Each arm carries one shirt board out from a turntable; a press has four, so 4,000 are needed a year. Distances run from the turntable's axis. The turntable ends at 182.5 mm and takes M8 bolts from above at 95 and 168 mm, 25 mm either side of centre; screw heads round its hub reach out to 43 mm. A registration gate sits on the arm with two M8 through bolts at 238 mm, 22 mm either side. At 400 mm a rivet nut needs a 13 mm hole, and its screw is turned by a key from below. A welded seat plate, 200 mm wide, spans 500 to 840 mm, with its underside 40 mm above the turntable. The squeegee's 150 N may act 970 mm out.

Stock rectangular tube, 80 x 40 x 2 mm in S235, fills the 40 mm height and welds easily. It runs from 58 mm, clear of the hub's screws, to 860 mm, just past the seat plate.

The worst section is at the outer turntable bolts, where the moment is 150 × 0.802 = 120 Nm. Less the holes, the tube sees about 28 MPa. Stiffness has more use for the section: 150 N at the seat's middle, 670 mm out, bends it by under 0.25 mm.

Tightened bolts would pull 2 mm walls together. The top wall is therefore opened to 15.5 mm at all six bolts, so that a sleeve can be welded in and stand on the lower wall, which has only a 9 mm hole. The 13 mm hole passes through both walls to let the key in.

Tubes are sawn, drilled, welded, then coated with the seats masked.

CAD program (FreeCAD, mm):

```python
"""Platen arm. The top face on z = 0."""

import FreeCAD as App
import Part
from FreeCAD import Vector

CLEAR = 9  # hole for M8
ARM_W, ARM_H, WALL, TUBE_R, ARM_FROM, ARM_TO = 80, 40, 2, 4, 58, 860
SLEEVE_HOLE = 15.5
ARM_BOLTS = [(x, y) for x in (95, 168) for y in (-25, 25)]
GATE_X = 280
GATE_BOLTS = [(GATE_X - 42, y) for y in (-22, 22)]
STOP_X = 400
STOP_STEM = 10
RIVET_NUT = {8: (11, 16, 1.5, 23, 8), 10: (13, 19, 2, 22, 10)}  # hole, head, its thickness, length, thread


def rounded_bar(width, height, radius):
    bar = Part.makeBox(
        ARM_TO - ARM_FROM, width, height, Vector(ARM_FROM, -width / 2, -ARM_H / 2 - height / 2)
    )
    return bar.makeFillet(radius, [e for e in bar.Edges if e.BoundBox.XLength > 1])


bore = rounded_bar(ARM_W - 2 * WALL, ARM_H - 2 * WALL, TUBE_R - WALL)
arm = rounded_bar(ARM_W, ARM_H, TUBE_R).cut(bore)

for x, y in ARM_BOLTS + GATE_BOLTS:
    # the sleeve hole opens the top wall, the bolt hole the bottom one
    arm = arm.cut(Part.makeCylinder(SLEEVE_HOLE / 2, ARM_H / 2 + 1, Vector(x, y, -ARM_H / 2)))
    arm = arm.cut(Part.makeCylinder(CLEAR / 2, ARM_H + 2, Vector(x, y, -ARM_H - 1)))
arm = arm.cut(
    Part.makeCylinder(RIVET_NUT[STOP_STEM][0] / 2, ARM_H + 2, Vector(STOP_X, 0, -ARM_H - 1))
)

result = arm
Part.show(result)
```
